This beam joins the two side plates of a knee exerciser under the patient's calf, 298 mm apart, and hides the drive between them. From the axis of a 12 mm cross shaft, a gear motor 42 mm across and 154 mm long with its brake, screwed to the far plate, lies 45 mm toward the foot, 14° below the calf line, and its leads leave through the near plate; the shaft's bearings, 24 mm outside, sit in the plates with their inner faces flush with the plates' and need backing. A calf tray rests 13 mm above the shaft axis on two M4 screws, 22 mm toward the foot and 25 mm either side of the middle; the beam may be twisted by 25 N m, rails pass close beneath it, and we build 1,000 a year.

Everything inside runs straight from plate to plate, so one extrusion can do it all: motor tunnel, shaft tunnel and screw ports, in 6063.

The motor cell is rounded to 43 mm about the motor, at least half a millimetre clear all round, with a 2.2 mm wall. That closed cell also takes the twist. It reaches past the motor toward the shaft, which only helps; reckoned as a plain round tube about the motor, the shear stress is 25,000 / (2 x 1,600 x 2.2) = 3.6 MPa. With 142 mm of wall round such a tube and a shear modulus of 26,000 MPa, the beam turns 25,000 x 298 x 142 / (4 x 1,600² x 2.2 x 26,000) = 0.0018 rad, or 0.1°, from plate to plate. Beyond the motor it is free for the leads. The outline hugs the motor underneath, to keep room over the rails.

The shaft runs in a 21 mm bore, smaller than the bearings' 24, so its rim backs their outer rings. The top is flat for the tray, with thicker metal under its two M4 threads.

Three ports take M5 threads 16 mm deep at each end. Screws alone would let the plates shift, so two 4 mm dowel holes at each end set them. Both ends are milled in one set-up, which makes the plates parallel.

CAD program (CadQuery, mm):

```python
"""Cross housing, drawn from the knee axis: x along the calf toward the foot, y up from it, z across from the middle. The cross shaft's axis is at SHAFT."""

import math
import cadquery as cq

TIGHT = 0.02  # holes for dowels, bearings and keys are this much under size


def polar(r, angle, about=(0, 0)):
    return about[0] + r * math.cos(math.radians(angle)), about[1] + r * math.sin(math.radians(angle))


def bearing_to(point, start=(0, 0)):
    return math.degrees(math.atan2(point[1] - start[1], point[0] - start[0]))


DOWEL_D = 4
SHAFT_BEARING = (12, 24, 6)
MODULE = 1.25
PINION_TEETH = 18
WHEEL_TEETH = 54
SHAFT, MOTOR_ANGLE = (176, -63), -14  # far enough down the calf to leave a finger's room under the cloth sling that carries the thigh, and over the rails
MOTOR = polar(MODULE * (PINION_TEETH + WHEEL_TEETH) / 2, MOTOR_ANGLE, SHAFT)


def normals(circles):
    """The outward direction of each straight that runs anticlockwise from one circle (x, y, r) to the next; a negative radius is a hollow."""
    return [bearing_to(b, a) - math.degrees(math.acos((a[2] - b[2]) / math.dist(a[:2], b[:2]))) for a, b in zip(circles, circles[1:] + circles[:1])]


PLATE_Y = 149
CROSS_WALL, CROSS_SHAFT_R, CROSS_MOTOR_R, CROSS_PORT_R = 2.2, 13, 23.7, 5.5
CROSS_TOP = SHAFT[1] + CROSS_SHAFT_R
CROSS_PORTS = [(157, CROSS_TOP - CROSS_PORT_R), (197, -89.5), (238.5, CROSS_TOP - CROSS_PORT_R)]
CROSS_DOWELS, CROSS_DOWEL_R, CROSS_DOWEL_DEPTH = [(180, -80.5), (198, CROSS_TOP - 4.5)], 4.2, 7.5
TRAY_SCREW = (CROSS_DOWELS[1][0], 25)
THREAD_PITCH = {3: 0.5, 4: 0.7, 5: 0.8, 6: 1, 8: 1.25}


def outline(circles):
    """The outline that runs anticlockwise round circles (x, y, r); a negative radius is a hollow."""
    outward, path = normals(circles), cq.Workplane("XY")
    for k, (*centre, r) in enumerate(circles):
        sweep = (outward[k] - outward[k - 1]) % 360 - 360 * (r < 0)
        start, middle, end = [polar(r, outward[k - 1] + sweep * share, centre) for share in (0, 0.5, 1)]
        path = path.lineTo(*start) if k else path.moveTo(*start)
        path = path.threePointArc(middle, end)
    return path.close()


CROSS_HULL = [(*CROSS_PORTS[0], CROSS_PORT_R), (*CROSS_DOWELS[0], CROSS_DOWEL_R), (*CROSS_PORTS[1], CROSS_PORT_R), (*MOTOR, CROSS_MOTOR_R), (*CROSS_PORTS[2], CROSS_PORT_R)]
CROSS_THREAD, TRAY_THREAD = 16, 9
CROSS_CELLS = [[(*MOTOR, CROSS_MOTOR_R - CROSS_WALL), (206, -55.2, 3), (TRAY_SCREW[0], -60, -4), (191.5, -67, 2), (187, -79, 2.5), (*CROSS_PORTS[1], -5)],
               [(187.5, -53.7, 1.5), (191, -60, 1.8), (192, -53.7, 1.5)]]


housing = outline(CROSS_HULL).extrude(PLATE_Y, both=True)
for cell in CROSS_CELLS:
    housing = housing.cut(outline(cell).extrude(PLATE_Y, both=True))
housing = housing.cut(cq.Workplane("XY").moveTo(*SHAFT).circle(SHAFT_BEARING[1] / 2 - 1.5).extrude(PLATE_Y, both=True))  # its rim backs the outer rings
housing = housing.cut(cq.Workplane("XY").pushPoints(CROSS_PORTS).circle((5 - THREAD_PITCH[5]) / 2).extrude(PLATE_Y, both=True))

for s in (1, -1):
    face = cq.Workplane("XY", origin=(0, 0, s * PLATE_Y))
    housing = housing.cut(face.pushPoints(CROSS_PORTS).circle(5 / 2).extrude(-s * CROSS_THREAD))
    housing = housing.cut(face.pushPoints(CROSS_DOWELS).circle((DOWEL_D - TIGHT) / 2).extrude(-s * (CROSS_DOWEL_DEPTH + 1.5)))

# blind threads, drilled three pitches deeper
for d, depth in [(4, TRAY_THREAD), (4 - THREAD_PITCH[4], TRAY_THREAD + 3 * THREAD_PITCH[4])]:
    housing = housing.cut(
        cq.Workplane("XZ", origin=(0, CROSS_TOP, 0))
        .pushPoints([(TRAY_SCREW[0], s * TRAY_SCREW[1]) for s in (1, -1)])
        .circle(d / 2)
        .extrude(depth)
    )

result = housing
```
